We need the side members of a slide track under a car carrier's upper deck. A lift arm, 25 mm thick, pushes up on the deck through two nylon blocks, one on each side of the arm, and they slide lengthwise as the arm swings.

Datum is the arm's middle plane and the underside of a flat steel shelf, 740 mm long, against which the blocks press. Each block is 150 mm long and 70 high and lies from 13 to 48 mm off the middle plane. Your part, one to a side, hangs from the shelf, guides the blocks sideways and keeps them from dropping away when a bump throws the deck up. That pulls 15 kN on the track. The arm must pass freely between the two parts. The shelf reaches 70 mm outboard of the middle plane. Salt spray, grit, no regular greasing. Eight a trailer, 480 a year.

An L-shape does both jobs: the upright leg guides the block and the foot catches it from below. So I saw 80 × 40 × 6 mm steel angle, S355, to the shelf's 740 mm, weld its upright edge to the shelf and paint it.

The upright leg's inner face is 49.5 mm from the middle plane, which gives the block 1.5 mm of side play. The 80 mm leg less the 6 mm foot leaves 74 mm of height for a 70 mm block: 4 mm of play. But the rolled angle has a 7 mm root radius in its inner corner. That leaves a square-edged block only 0.7 mm at its lower outer edge, where grit or swollen nylon would jam it. So I ask the block's designer for a 7 mm chamfer along both outer edges: the lower clears the radius, the upper the root of the weld. The feet end 15.5 mm from the middle plane, leaving a 31 mm slot for the 25 mm arm.

When the deck is thrown up, each foot takes 7.5 kN, centred about 21 mm from the upright leg once the blocks are chamfered. Over the block's 150 mm that is 7,500 × 21 / 900 = 175 MPa, well below yield at 355.

The weld is the weak spot. The block leaves room for it only on the leg's outside, and the load opens its root. A 6 mm fillet there, 4.2 mm through the throat, would see 7,500 × 27 / 441 = 459 MPa, above yield. So the upright edge is bevelled at 45° from the outside and welded through its full 6 mm. Leg and weld then see 7,500 × 24 / 900 = 200 MPa in bending and 8 MPa in tension, below yield.

The part in OpenSCAD (millimetres):

```openscad
// Track angle.
//
// y = 0 is the upright leg's outer face, 55.5 mm from the arm's middle plane, and +y points to the arm.
// z = 0 is the foot's underside, 80 mm below the shelf's. The part across the arm is the same, turned half round about z.

$fn = 96;

TRACK_L = 740;
w = 40;
h = 80;
wall = 6;
root_r = 7;  // the rolled angle's root radius

x0 = -TRACK_L / 2;

module profile() {
    root = [for (a = [270 : -360 / $fn : 180])
        [wall + root_r + root_r * cos(a), wall + root_r + root_r * sin(a)]];

    polygon(concat(
        [[0, 0], [w, 0], [w, wall]],
        root,
        [[wall, h], [0, h - wall]]  // bevelled to be welded through
    ));
}

translate([x0, 0, 0])
    rotate([90, 0, 90])
        linear_extrude(height = TRACK_L)
            profile();
```
